We lift a sensor bar outside a closed column, and this arm links it to the carriage inside. Datum: carriage face, bar's foot at z = 0 and centreline x = 0; distances run outward.

The carriage has M6 threads at z = 10 and 34, and a 4 mm dowel at z = -2, 8 proud. The column's cover lies 23.5 to 26 out. Its slot is 20 wide and leaves room from z = -15 to 75 over the whole travel.

The bar is a tube 60 wide, from 30 to 75 out. Its front wall is notched 16.6 wide up to z = 75. It has M5 threads in its foot at x = ±22, 40 and 61 out. An end cap hangs below on two M3 screws at x = ±10, 50 out. Its walls rise to the bar's foot and leave room 55 wide, from 32.5 to 71 out, with a gap 29 wide toward the column. Two flat leads, 2.5 thick, come down from above at about 15 out and go into the bar. Load: 100 N vertically at the bar's middle. 150 a year.

The arm has to be thin in the slot and broad under the bar, so I mill it from solid 6061-T6: an upright web with a flange at its foot.

The web is 16 mm wide, which leaves 2 mm to each side of the slot. It is 78 mm high, from z = -8 to 70, and so stays inside the slot at both ends of travel. Two M6 screws sit 30 mm deep in counterbores, leaving 11 mm of metal to clamp. The dowel sets the height.

The flange is 54 mm wide and 8 mm thick, with four 5.5 mm holes for the bar and two M3 threads for its cap. Where the web ends, 100 N acts 11.5 mm further out, which gives under 3 MPa even through the screw holes.

A passage 12 × 18 mm opens at the web's top and leads the cables into the bar, so they never rub on the slot.

The model, in CadQuery:

```python
"""Blade. Reaches from the carriage through the slot; the bar stands on its flange.
Drawn in the robot's coordinates: the carriage face is at y = -160, outward is -y, and the bar's foot is at z = 216."""

import cadquery as cq

SIDES = (1, -1)


def both(*points):
    """The points on the right, then their mirror images on the left."""
    return [(s * p[0], *p[1:]) for s in SIDES for p in points]


CLEAR = {3: 3.4, 4: 4.5, 5: 5.5, 6: 6.6, 8: 9}
COUNTERBORE = {3: 6.5, 4: 8, 5: 10, 6: 11}
DOWEL_SLIP = 4.02
BLOCK_H = 28
RAIL_SEAT = -122
CARRIAGE_Y = (RAIL_SEAT - BLOCK_H - 10, RAIL_SEAT - BLOCK_H)
BLADE_HALF, BLADE_BACK, BLADE_Z, BLADE_FLANGE, BLADE_CHANNEL = 8, -201, (208, 286), 8, (0, 274)
BLADE_SCREWS, BLADE_SEAT, BLADE_DOWEL = [(0, 226), (0, 250)], 30, (0, 214)
BLADE_MOUTH, MOUTH_FLOOR = (0, -171), 274  # where the cables enter the channel
CHANNEL_SLOT = (18, 12)
BAR_HALF = 30
BAR_Y = (-235, -190)
BAR_PORTS_Y = (-200, -221)
BAR_PORTS = both(*((22, y) for y in BAR_PORTS_Y))
BAR_FOOT_SCREWS = both((10, -210))

(low, high), root = BLADE_Z, CARRIAGE_Y[0]
carriage_face = cq.Workplane("XZ", origin=(0, root, 0))
back_face = cq.Workplane("XZ", origin=(0, BLADE_BACK, 0))
underside = cq.Workplane("XY", origin=(0, 0, low))
mouth_floor = cq.Workplane("XY", origin=(0, 0, MOUTH_FLOOR))

flange_right = [
    (BLADE_HALF, root),
    (BLADE_HALF, BAR_Y[1] - 3),
    (BAR_HALF - 3, BAR_Y[1] - 3),
    (BAR_HALF - 3, BAR_PORTS_Y[1] - 6),
]
flange = (
    cq.Workplane("XY", origin=(0, 0, low))
    .polyline(flange_right + [(-x, y) for x, y in reversed(flange_right)])
    .close()
    .extrude(BLADE_FLANGE)
    .edges("|Z")
    .filter(lambda e: abs(e.Center().x) < BLADE_HALF + 1 and e.Center().y < root - 1)
    .fillet(5.5)
    .edges("|Z and (<X or >X)")
    .fillet(3)
)

blade = (
    cq.Workplane("XY", origin=(0, BLADE_BACK, low))
    .box(2 * BLADE_HALF, root - BLADE_BACK, high - low, centered=(True, False, False))
    .union(flange)
    .copyWorkplane(carriage_face)
    .pushPoints([BLADE_CHANNEL])
    .slot2D(*CHANNEL_SLOT, 90)
    .cutBlind(root - BLADE_BACK)
    .copyWorkplane(mouth_floor)
    .pushPoints([BLADE_MOUTH])
    .slot2D(*CHANNEL_SLOT, 90)
    .cutBlind(high - MOUTH_FLOOR)
    .copyWorkplane(back_face)
    .pushPoints(BLADE_SCREWS)
    .cboreHole(CLEAR[6], COUNTERBORE[6], BLADE_SEAT)
    .copyWorkplane(carriage_face)
    .pushPoints([BLADE_DOWEL])
    .circle(DOWEL_SLIP / 2)
    .cutBlind(10)
    .copyWorkplane(underside)
    .pushPoints(BAR_PORTS)
    .circle(CLEAR[5] / 2)
    .cutBlind(BLADE_FLANGE)
    .copyWorkplane(underside)
    .pushPoints(BAR_FOOT_SCREWS)
    .circle(3 / 2)
    .cutBlind(BLADE_FLANGE)
)

result = blade
```
